- 200,000 a year are needed of this lid, which closes the middle piece of a pyramid puzzle's face and shows its colour.
- Datum: puzzle's middle, +z out through the face; the finished face is at z = 22.
- Below: a flat body top at z = 20.4, with three holes 2.0 mm across and 3.2 mm deep, 13.5 mm from the axis at bearings 30°, 150° and 270°.
- In the body's 8.3 mm well a fixed screw head reaches z = 20.0. Body and lid together can be pushed inward by 0.6 mm.
- Beside the stem the body is only about 1.4 mm thick, yet it carries 100 N; the lid must share this.
- Neighbours' sides: planes 3.6 mm from the middle, normals 19.5° below horizontal at 90°, 210° and 330°.
- A triangular sticker, sides 9.6 mm from the axis, needs a flat seat.
- Fingers rub the rim.

Stiffness decides the joint. The lid is 1.6 mm of ABS, solvent-cemented to the body everywhere round the well, so the two bend as one plate of about 3 mm beside the stem.

Three drafted pegs, 1.8 mm across and 3 mm long, place it in the 2.0 mm holes. At the root they are thicker than the 1.6 mm wall, so a shallow sink mark may form over each; the sticker covers all three, as their centres lie 2.8 mm inside its sides.

A recess 0.4 mm deep over the well raises the underside there to z = 20.8. Pushed in by the full 0.6 mm, the lid still clears the screw head by 0.2 mm.

The rim is rounded to 0.9 mm. On this 70.5° edge the rounding takes 0.9/tan 35.3° = 1.3 mm of the face, which leaves the flat reaching 10.1 mm from the axis, enough for the sticker. It is injection moulded, parted on the widest line of the rim.

The part in CadQuery (millimetres):

```python
"""Centre cap. Cemented all over, so that cap and body carry the load as one plate."""

from math import asin, cos, degrees, radians, sin, tan
import cadquery as cq

FACE = 22  # middle to face
CUT = 3.5  # middle to each cut
GAP = 0.2  # running gap between pieces
UPRIGHT_R = 2.5  # where two cuts cross; it pushes a layer that is a little out of line into place
RIM_R = 0.9
WALL, DRAFT = 1.6, 0.5
CENTRE_PEG_D, CENTRE_PEG_L, CENTRE_PEG_CIRCLE = 1.8, 3, 13.5
WELL_D = 8.3
HEAD_ROOM = 0.4  # recess in a centre's cap, over the screw
SEAM = FACE - WALL
LEAN = degrees(asin(1 / 3))  # of a face to the upright
CORNERWISE = cq.Plane(origin=(0, 0, 0), xDir=(0, -1, 0), normal=(0, 0, 1))  # x toward a corner of the cap


def pin(d, z0, z1):
    """A drafted peg, boss or hole on the z axis: d across at z0, wider toward z1."""
    way = cq.Vector(0, 0, 1 if z1 > z0 else -1)
    length = abs(z1 - z0)
    return cq.Solid.makeCone(d / 2, d / 2 + length * tan(radians(DRAFT)), length, cq.Vector(0, 0, z0), way)


# middle of the top face to each of its three sides
side = (CUT - GAP / 2 + FACE * sin(radians(LEAN))) / cos(radians(LEAN))

plate = (
    cq.Workplane(CORNERWISE)
    .workplane(offset=FACE)
    .polygon(3, 4 * side)
    .extrude(-WALL, taper=LEAN)
    .edges("not #Z")
    .fillet(UPRIGHT_R)
    .faces(">Z")
    .edges()
    .fillet(RIM_R)
)

peg = pin(CENTRE_PEG_D, SEAM - CENTRE_PEG_L, SEAM)
pegs = (
    cq.Workplane(CORNERWISE)
    .polarArray(CENTRE_PEG_CIRCLE, 0, 360, 3)
    .eachpoint(lambda loc: peg.moved(loc), useLocalCoordinates=True)
)

well = cq.Workplane(obj=pin(WELL_D, SEAM + HEAD_ROOM, 0))

result = plate.union(pegs).cut(well)
```
